This plate joins a linear motor stage to a machine frame. Datum: near left corner of the underside; x across, y along the travel, in mm.

- Frame: flat seat with six 6-32 threads at x 56.4, from y 8 every 101.6; reached only from above.
- Steel track on top, x 0 to 49.8, y 25.4 to 522.4. Its underside has 10-32 threads, 6.4 deep, at x 12.7 and 37.1, y 102.45, 273.9 and 445.35.
- Roller screws pass along x 56.3, 1.15 above the track's seat.
- Position tape, 10 wide, glued along x 72.3, y 58 to 490.
- Cable chain lies on x 79 to 101.5. Its 2.5 thick foot takes two M3 x 8 countersunk screws at x 86.2 and 94.2, y 72.
- Loads: 36 N thrust, 20 N payload.
- Dry indoor air; 150 a year.

The plate has to clamp to the frame from above and hold the track from below, with no screw head standing proud on either face. Aluminium 6061-T6, milled from 10 mm plate in two set-ups and black anodised, suits the small loads.

It is 101.6 x 522.4 mm, so the chain lies on it and the track ends flush with it. At 6.35 mm thick, the 3.7 mm counterbores for the frame screws leave 2.65 mm under the heads. A No. 6 cap head, 3.5 mm high, stays below the roller screws.

The track's 10-32 flat heads sit in 82° countersinks, sunk 0.3 mm so that the underside still lies flat. A 7/16 in screw then reaches 5.05 mm into the 6.4 mm threads. The chain's M3 screws reach 5.5 mm into tapped through holes and stop short of the frame.

The part in CadQuery (millimetres):

```python
"""Long base."""

import math
import cadquery as cq

M3 = (3, 0.5, 2.5, 3.4)
UNC6 = (3.5, 0.794, 2.7, 3.8)  # 6-32 UNC
UNF10 = (4.83, 0.794, 4.05, 5.1)  # 10-32 UNF
UNC6_BORE, UNC6_BORE_DEEP = 6.5, 3.7  # counterbore for a No. 6 cap screw
EDGE = 0.4  # chamfer on milled edges
LONG = 0
STROKE = (406.4, 203.2)
BASE_W, BASE_T = 101.6, 6.35
BASE_L = [stroke + 116 for stroke in STROKE]
BASE_CORNER = 1
HOST_X, HOST_Y, HOST_PITCH = 56.4, 8, 101.6  # holes for the host's No. 6 screws
PLATEN_W = 49.8
PLATEN_START = 25.4
PLATEN_L = [length - PLATEN_START for length in BASE_L]
PLATEN_X = PLATEN_W / 2
PLATEN_Y = [PLATEN_START + length / 2 for length in PLATEN_L]
FIX_ACROSS, FIX_PITCH, FIX_PAIRS = 24.4, 171.45, (3, 2)  # 10-32 holes underneath
FIX_HEAD, FIX_SUNK, FIX_SINK = 10.4, 0.3, 82  # flat head, how far it is sunk into the base's underside, its angle
CHAIN_X = 90.2
FIXED_PIN_Y = 88
FOOT_HOLES, FOOT_HOLE_Y = 8, -16


def host_holes(stage):
    return [(HOST_X, HOST_Y + k * HOST_PITCH) for k in range(int(BASE_L[stage] / HOST_PITCH) + 1)]


def fix_holes(stage):
    """The platen's 10-32 holes, from its middle."""
    pairs = FIX_PAIRS[stage]
    return [(side * FIX_ACROSS / 2, (k - (pairs - 1) / 2) * FIX_PITCH) for k in range(pairs) for side in (-1, 1)]


def foot_holes(x, pin_y):
    return [(x + side * FOOT_HOLES / 2, pin_y + FOOT_HOLE_Y) for side in (-1, 1)]


stage = LONG

plate = (
    cq.Workplane("XY")
    .box(BASE_W, BASE_L[stage], BASE_T, centered=False)
    .edges("|Z")
    .fillet(BASE_CORNER)
    .faces(">Z")
    .edges()
    .chamfer(EDGE)
)
plate = (
    plate.faces(">Z")
    .workplane(origin=(0, 0, BASE_T))
    .pushPoints(host_holes(stage))
    .cboreHole(UNC6[3], UNC6_BORE, UNC6_BORE_DEEP)
    .pushPoints(foot_holes(CHAIN_X, FIXED_PIN_Y))
    .hole(M3[0])
)
plate = (
    plate.faces("<Z")
    .workplane(origin=(PLATEN_X, PLATEN_Y[stage], 0))
    .pushPoints(fix_holes(stage))
    .cskHole(UNF10[3], FIX_HEAD + 2 * FIX_SUNK * math.tan(math.radians(FIX_SINK / 2)), FIX_SINK)
)

result = plate
```
